In a divider, two flat legs 2.8 mm thick lie edge to edge in one plane and rock on this piece, 31° each way. Each leg has a part-round seat of 4.5 mm diameter centred on the pivot axis, and a spring presses the two seats onto the piece from opposite sides with up to 90 N. Nothing else holds it. It must also keep both legs in their plane when a point, 150 mm away, is pushed sideways. The ends of the spring straddle the legs and come within 4.6 mm of the pivot axis, above and below the leg faces. Expect 25,000 settings over ten years in an oily, damp workshop, and plan for 20,000 pieces a year.

Rocking under 90 N calls for a hard, smooth waist, so this is C45 turned from bar, hardened to about 50 HRC, ground in the groove and blackened. The waist is 4.47 mm, 0.03 mm under the seats.

Two flanges, each 1.5 mm thick, hold the legs in plane. The groove between them is 2.83 mm wide, again 0.03 mm over the leg. That small play matters: across the full 7.6 mm flange it already lets a point 150 mm away move 0.6 mm. Larger flanges would reduce it, but the spring's ends pass 4.6 mm from the axis, and a 3.8 mm flange radius leaves them 0.8 mm. The outer rims have 0.3 mm chamfers.

The part in CadQuery (millimetres):

```python
"""Spool."""

import cadquery as cq

LEG_T = 2.8
SEAT_D = 4.5
FLANGE_D, FLANGE_EDGE = 7.6, 0.3
FLANGE_T, SPOOL_PLAY = 1.5, 0.03
WAIST_D, GROOVE_W = SEAT_D - SPOOL_PLAY, LEG_T + SPOOL_PLAY

groove = (
    cq.Workplane("XY")
    .workplane(offset=-GROOVE_W / 2)
    .circle(FLANGE_D)
    .circle(WAIST_D / 2)
    .extrude(GROOVE_W)
)

spool = (
    cq.Workplane("XY")
    .cylinder(GROOVE_W + 2 * FLANGE_T, FLANGE_D / 2)
    .edges("%CIRCLE")
    .chamfer(FLANGE_EDGE)
    .cut(groove)
)

result = spool
```
